This part joins a lifting column to the first swing joint of a medical arm. Heights are from the column's top face, a flange of 78 mm with six M5 threads and a 6 mm dowel on a 65 mm circle. The dowel stands on the side away from the joint, midway between two threads, and leads come up through a 24 mm hole in the flange's middle. An 88 mm skirt round the column ends 2 mm below that face. The joint's axis stands 240 mm away. Its housing, 114 mm across, sits at -32 on six M4 screws on a 104.5 mm circle, one of them 12 degrees clockwise from the line to the column, seen from above; it has a 90 mm spigot, and its back, 85 mm across, reaches 38 mm lower with its screw heads. The arm's first link sweeps over everything at +13. Inside go a 66 mm square circuit board, on four M3 screws in a 58 mm square, and the leads between joint, board and column; a 16 mm supply socket faces sideways. The joint carries 38 kg, with bending and twist up to 300 N m. Splashes are wiped off. 25 are needed a year.

The load twists as well as bends, and the middle must hold a board. So the part is a hollow beam, 90 wide and 91 high, with 6 mm walls and a 5 mm roof. It is open below, where a screwed lid completes the box.

I mill it from a 6061-T6 block: first hollowed from below, then turned over for the joint's seat. A casting would need a pattern and the same machining for 25 pieces.

The top stands at +10, 3 mm under the sweeping link, so the M5 heads are sunk 5 mm. At the joint the top steps down to the seat, with a 90 mm recess for the spigot and an 87 mm bore for the joint's back. An 88.2 mm bore takes the skirt. A slot 16 wide under the roof leads the cables over the column's flange, and an arch below the seat lets them through to the joint.

The slot is milled from below, so it also parts the wall beside the skirt, down to the underside. The lid ends 2 mm short of the skirt, and there a slit of 2 by 16 mm would let splashes in to the board. So once the skirt is in, and before the lid goes on, the slot's foot is filled with silicone, 10 mm high and flush with the underside. It is a neutral-curing one, since the kind that gives off acetic acid corrodes the board's copper. The board's four threads go through the roof, where splashes could creep in, so their screws go in with thread locker, which seals them. It is renewed whenever a screw has been out.

The part in build123d (millimetres):

```python
"""Base bracket."""

import math
from functools import cache
from build123d import *

COLUMN_D = 114
LINK_1_Z = (356, 415)
TOWER, TOWER_HEADING = 240, 102  # from the joint's axis to the column: distance, and heading in the arm's own frame
PITCH = {2: 0.4, 3: 0.5, 4: 0.7, 5: 0.8, 6: 1, 8: 1.25, 10: 1.5}
CLEAR = {2: 2.4, 3: 3.4, 4: 4.5, 5: 5.5, 6: 6.6, 8: 9, 10: 10.5}
SINK = {2: 4.3, 3: 6.1, 4: 7.6, 5: 9.5, 6: 10.8}
LEAD_IN = 0.4
EASY = 0.03


def polar(radius, angle):
    return radius * math.cos(math.radians(angle)), radius * math.sin(math.radians(angle))


def circle_of(count, radius, first=0, centre=(0, 0)):
    return [tuple(c + p for c, p in zip(centre, polar(radius, first + 360 * k / count))) for k in range(count)]


def grid(us, vs):
    return [(u, v) for u in us for v in vs]


R = COLUMN_D / 2
CLAMP_Z = (106, 143)
SWING_ROOM = 87
FLANGE_SCREWS, FLANGE_DOWEL = circle_of(6, 32.5, 30), (32.5, 0)
BASE_MIDDLE = 60
LINK_WALL = 6
LID_TAP = 6
QUILL_Z = (53, 343)
QUILL_FLANGE = (78, 10)
GUIDE_FLANGE = (CLAMP_Z[1], CLAMP_Z[1] + 10)
SKIRT_D, SKIRT_Z = (83, 88), (GUIDE_FLANGE[1] + 25, QUILL_Z[1] - 2)  # the skirt's bore and diameter; its foot and top
BASE_Z, BASE_HALF, BASE_ROOF, BASE_SEAT = (262, 353), 45, 5, LINK_1_Z[0] - 45
CUP_D, BASE_ROOM, BASE_BOARD, BASE_STEP = SKIRT_D[1] + 0.2, (64, 190), 108, R + 1
BASE_ARCH, LEAD_WAY, SOCKET_AT = (30, BASE_SEAT - 14), ((TOWER - 27, 0), 86, 16), (175, 290)  # half width and top of the way to the joint; middle, length and width of the way to the quill
BASE_JOINT_SCREWS = circle_of(6, 52.25, 30 + BASE_MIDDLE - TOWER_HEADING)
BASE_LID_SCREWS = grid((70, 107, 144, 181), (LINK_WALL / 2 - BASE_HALF, BASE_HALF - LINK_WALL / 2)) + [polar(50, a) for a in (60, 120, 180, 240, 300)]
DRIVE_BOARD_HOLES = grid((-29, 29), (-29, 29))
UP = (Align.CENTER, Align.CENTER, Align.MIN)
DOWN = (Align.CENTER, Align.CENTER, Align.MAX)


def level(z):
    return Plane.XY.offset(z)


def across(y):
    """A face that looks toward -y, drawn in x and z."""
    return Plane.XZ.offset(-y)


def shifted(spots, by):
    return [(u + by[0], v + by[1]) for u, v in spots]


def block(xs, ys, zs, mode=Mode.ADD, radius=0):
    with BuildSketch(level(zs[0])) as sketch:
        with Locations((sum(xs) / 2, sum(ys) / 2)):
            if radius:
                RectangleRounded(xs[1] - xs[0], ys[1] - ys[0], radius)
            else:
                Rectangle(xs[1] - xs[0], ys[1] - ys[0])
    extrude(sketch.sketch, zs[1] - zs[0], mode=mode)


def slot(plane, at, length, width, depth, angle=0, mode=Mode.SUBTRACT):
    """An oblong, or one at each of a list of spots, that goes depth into the plane."""
    with BuildSketch(plane) as sketch:
        with Locations(*(at if isinstance(at, list) else [at])):
            SlotOverall(length, width, rotation=angle)
    extrude(sketch.sketch, -depth, mode=mode)


def drill(plane, spots, d, depth):
    """Holes that go depth into the plane; a negative depth goes the other way."""
    with Locations(plane), Locations(*spots):
        Cylinder(d / 2, abs(depth), align=DOWN if depth > 0 else UP, mode=Mode.SUBTRACT)


def tap(plane, spots, size, depth):
    """Blind threads, drilled three pitches deeper."""
    drill(plane, spots, size, depth)
    drill(plane, spots, size - PITCH[size], depth + math.copysign(3 * PITCH[size], depth))


def lead_in(plane, spots, d, way=1):
    """A chamfer at the mouth of holes that go into the plane, or with way -1 the other way."""
    with Locations(plane), Locations(*spots):
        Cone(d / 2 - LEAD_IN * way, d / 2 + LEAD_IN * way, 2 * LEAD_IN, align=DOWN if way > 0 else UP, mode=Mode.SUBTRACT)


def counterbore(plane, spots, size, sink, depth):
    drill(plane, spots, CLEAR[size], depth)
    drill(plane, spots, SINK[size], sink)


def base_plan(z):
    with BuildSketch(level(z)) as plan:
        Circle(R)
        with Locations((TOWER, 0)):
            Circle(CUP_D / 2 + LINK_WALL)
        Rectangle(TOWER, 2 * BASE_HALF, align=(Align.MIN, Align.CENTER))
        fillet([v for v in plan.vertices() if abs(abs(v.Y) - BASE_HALF) < 0.01], 10)
    return plan.sketch


@cache
def make_base_bracket():
    """It stands on the lifting column, here called the quill, and carries the base joint; it is hollow from below.
    The origin is on the joint's axis, x runs to the column, and the column's top face is at z = 343."""
    (z0, z1), inner, tower = BASE_Z, BASE_HALF - LINK_WALL, (TOWER, 0)
    with BuildPart() as bracket:
        extrude(base_plan(z0), z1 - z0)
        block((-R, BASE_STEP), (-R, R), (BASE_SEAT, z1), Mode.SUBTRACT)
        drill(level(BASE_SEAT), [(0, 0)], SWING_ROOM, BASE_SEAT - z0)
        drill(level(BASE_SEAT), [(0, 0)], 90, 3.5)
        lead_in(level(BASE_SEAT), [(0, 0)], 90)
        tap(level(BASE_SEAT), BASE_JOINT_SCREWS, 4, 11)
        block(BASE_ROOM, (-inner, inner), (z0, z1 - BASE_ROOF), Mode.SUBTRACT, 9)
        block((0, BASE_BOARD), (-BASE_ARCH[0], BASE_ARCH[0]), (z0, BASE_ARCH[1]), Mode.SUBTRACT)
        drill(level(z0), [tower], CUP_D, z0 - SKIRT_Z[1])
        drill(level(z0), [tower], QUILL_FLANGE[0], z0 - QUILL_Z[1])
        slot(level(z1 - BASE_ROOF), *LEAD_WAY, z1 - BASE_ROOF - z0)  # its foot is filled with silicone once the skirt is in
        counterbore(level(z1), shifted(FLANGE_SCREWS, tower), 5, 5, z1 - QUILL_Z[1])
        drill(level(z1), shifted([FLANGE_DOWEL], tower), 6 + EASY, z1 - QUILL_Z[1])
        drill(level(z1), shifted(DRIVE_BOARD_HOLES, (BASE_BOARD, 0)), 3, BASE_ROOF)  # thread locker on the screws seals these
        drill(across(-BASE_HALF), [SOCKET_AT], 16, LINK_WALL + 1)
        tap(level(z0), BASE_LID_SCREWS, 3, -LID_TAP)
    return bracket.part


result = make_base_bracket()
```
